A hydraulic cylinder tips the loader's bucket. Its rod eye turns on a 30 mm pin between two ears on the bucket's back. Design the ear nearer the machine's middle, which also keeps the pin from turning.

Datum is the upper rear edge of the 60 mm square tube that runs across the bucket's back; x points to the bucket, y up along its back, in mm. The tube fills x 0 to 60 and y 0 to -60, with corners of 12 mm radius. The bucket's back is the plane x = 60. The pin's axis is at (-72, 18). A keeper on the pin's end is screwed to the ear with an M8 bolt, 36 mm from the pin and 15° below the x direction.

The ear takes half the cylinder's force, up to 20.3 kN when the ground pushes on the bucket and the cylinder's holding valve yields at 130 bar. At full dump the force points almost straight up along the back. 240 a year.

At full dump the force tries to lever the ear off the tube. So the ear sits over the tube's upper rear edge like a hook: it rests on the top, reaches 48 mm down the rear face, and meets the bucket's back above the tube. All three contacts are welded.

Where it meets the rear face the ear is about 94 mm high. The force gives 19.6 kN × 72 mm = 1.4 kNm there, or about 64 MPa in a 15 mm plate. The pin bears with 20.3 kN ÷ (30 × 15) = 45 MPa, and 17 mm of steel remains round its hole.

It is laser-cut from S355, which welds well. The inside corner has a 10 mm radius and clears the tube's rounder edge. The keeper's hole is tapped M8 in the plate itself, so no nut is needed behind it. The pin's hole is reamed in line with the other ear after welding.

The part in CadQuery (millimetres):

```python
"""Tilt ear. It sits on the square tube's top and rear face.

The origin is the axis of the pin on which the bucket turns. The brief's datum lies at (69, 90) from it, and x and y point the same way.
"""

import math
import cadquery as cq


def polar(radius, angle, centre=(0, 0)):
    return centre[0] + radius * math.cos(math.radians(angle)), centre[1] + radius * math.sin(math.radians(angle))


def bearing_to(a, b):
    return math.degrees(math.atan2(b[1] - a[1], b[0] - a[0]))


LUG_T = 15
EYE_R = 32
PIN_D = 30
KEEPER_REACH = 36
EAR_KEEPER = -15
BACK_GAP = 129
TILT_EAR = (-3, 108)
BACK_BEAM, BACK_BEAM_Y = 60, 60  # the square tube that ties the ears together
BEAM_WALL = 6


def headings(circles):
    """The direction of each straight of a band that runs anticlockwise round circles (x, y, radius)."""
    return [bearing_to(a, b) + math.degrees(math.asin((a[2] - b[2]) / math.dist(a[:2], b[:2]))) for a, b in zip(circles, circles[1:] + circles[:1])]


def band_round(circles):
    """A closed outline that runs anticlockwise round circles (x, y, radius)."""
    ways = headings(circles)
    band = cq.Workplane("XY").moveTo(*polar(circles[0][2], ways[-1] - 90, circles[0]))
    for k, (x, y, r) in enumerate(circles):
        sweep = (ways[k] - ways[k - 1]) % 360
        middle, end = [polar(r, ways[k - 1] + sweep * f - 90, (x, y)) for f in (0.5, 1)]
        ahead = circles[(k + 1) % len(circles)]
        band = band.threePointArc(middle, end).lineTo(*polar(ahead[2], ways[k] - 90, ahead))
    return band.close()


EAR_TOP = (BACK_GAP - 2, 130, 2)

rear, low, top = BACK_GAP - BACK_BEAM, BACK_BEAM_Y - BACK_BEAM / 2, BACK_BEAM_Y + BACK_BEAM / 2
seat = (
    cq.Workplane("XY")
    .polyline([(rear, low - 10), (BACK_GAP + 10, low - 10), (BACK_GAP + 10, top), (rear, top)])
    .close()
    .extrude(LUG_T, both=True)
    .edges("|Z and <X and >Y")
    .fillet(2 * BEAM_WALL - 2)
)

# A plate that carries the pin, with a tapped hole for its keeper
result = (
    band_round([(*TILT_EAR, EYE_R), (rear, low + 16, 4), (BACK_GAP - 2, low + 16, 2), EAR_TOP])
    .moveTo(*TILT_EAR)
    .circle(PIN_D / 2)
    .moveTo(*polar(KEEPER_REACH, EAR_KEEPER, TILT_EAR))
    .circle(8 / 2)
    .extrude(LUG_T / 2, both=True)
    .cut(seat)
)
```
